Two telescopic arms on a robot's fork must run out evenly. One motor drives both through this cross shaft.

- Datum: the shaft's middle.
- The arms' side plates have their inner faces at ±266 mm. They are 8 mm thick and hold 6001 bearings, 12 x 28 x 8 mm.
- A plain bush of 14 mm bore supports the shaft from 97 to 107 mm.
- Pulleys of 14 mm bore, with 5 mm keys, are centred at -253 and 253 mm for the arms and at 128.5 mm for the motor. Their hubs extend toward the middle.
- Each arm's belt pulls up to 260 N on a 19.1 mm radius. It moves the arm's middle stage, and a second belt makes the inner stage run out twice as far.
- The arms may differ by no more than 0.2 mm through twist.
- Nothing may stand outside the side plates.
- 300 shafts a year.

Twist matters more than strength here, because the motor's pulley is off centre. Each arm takes 260 N x 19.1 mm = 5 N m. The far arm is 381 mm from the motor's pulley and the near one 125 mm. On a 14 mm steel shaft that is 0.12 mm and 0.04 mm at the belts, a difference of 0.08 mm. The inner stages run twice as far, so they differ by 0.16 mm, which is still within 0.2 mm.

The shaft is turned from 16 mm C45 bright bar, because 14 mm bar would leave nothing to grind. It measures 14 mm over 532 mm, less 0.02 mm so that hubs slide on. Journals of 12 mm are turned at the ends, and their shoulders meet the bearings at the plates' inner faces. The whole length of 548 mm ends flush with the plates' outsides.

Three keyways, 20 mm long, are milled 7 mm toward the middle from each belt's centre, so the keys reach into the hubs. Grinding between the ends comes last and makes journals and bush seat run true. Plain ends would give the grinder's centres no seat, so each end has a 60 degree centre hole, drilled 2.5 mm, 5.3 mm wide at its mouth and 5.5 mm deep.

CAD program (build123d, mm):

```python
"""Reach shaft."""

from build123d import *

KEYS = {14: (5, 5, 3), 20: (6, 6, 3.5), 30: (8, 7, 4)}  # DIN 6885 by shaft: width, height, depth in the shaft
LEAD_IN = 0.3
SHAFT_PLAY, SEAT_GRIP = 0.02, 0.01  # comes off every shaft that a hub slides on; goes on every journal that a bearing is pressed on
SMALL_SHAFT = 14
INNER_Y, INNER_T, MIDDLE_T, FIXED_T, RAIL_H = 220, 6, 8, 8, 16
MIDDLE_Y = INNER_Y + INNER_T + RAIL_H
FIXED_Y = MIDDLE_Y + MIDDLE_T + RAIL_H
REACH_BELT_Y = 253
REACH_BEARING = (12, 28, 8)
REACH_MOUNT_Y = 100
REACH_MOUNT_T = 10
REACH_MOTOR_BELT_Y = REACH_MOUNT_Y + REACH_MOUNT_T + 18.5
SMALL_KEY_L = 20
KEY_BACK = 7
REACH_KEYS = [KEY_BACK - REACH_BELT_Y, REACH_MOTOR_BELT_Y - KEY_BACK, REACH_BELT_Y - KEY_BACK]
CENTRE_D, CENTRE_MOUTH, CENTRE_L = 2.5, 5.3, 5.5  # 60 degree centre holes, for grinding between the ends


def keyway(d, length, z):
    """The seat of a DIN 6885 A key on the x side of a shaft along z."""
    w, _, deep = KEYS[d]
    with BuildPart() as seat:
        with BuildSketch(Plane.YZ.offset(d / 2 - deep)):
            with Locations((0, z)):
                SlotOverall(length, w, rotation=90)
        extrude(amount=deep + 1)
    return seat.part


def stepped_shaft(d, shoulder, journal, end, lead_in):
    with BuildPart() as shaft:
        Cylinder(d / 2, 2 * shoulder)
        chamfer(shaft.edges().filter_by(GeomType.CIRCLE), lead_in)
        Cylinder((journal + SEAT_GRIP) / 2, 2 * end)
        chamfer([e for e in shaft.edges().filter_by(GeomType.CIRCLE) if abs(e.arc_center.Z) > end - 0.1], 0.5)
    return shaft.part


with BuildPart() as shaft:
    add(stepped_shaft(SMALL_SHAFT - SHAFT_PLAY, FIXED_Y, REACH_BEARING[0], FIXED_Y + FIXED_T, LEAD_IN))
    add([keyway(SMALL_SHAFT, SMALL_KEY_L, z) for z in REACH_KEYS], mode=Mode.SUBTRACT)
    with Locations(Pos(0, 0, FIXED_Y + FIXED_T), Pos(0, 0, -FIXED_Y - FIXED_T) * Rot(180, 0, 0)):
        CounterSinkHole(CENTRE_D / 2, CENTRE_MOUTH / 2, CENTRE_L, 60)

result = shaft.part
```
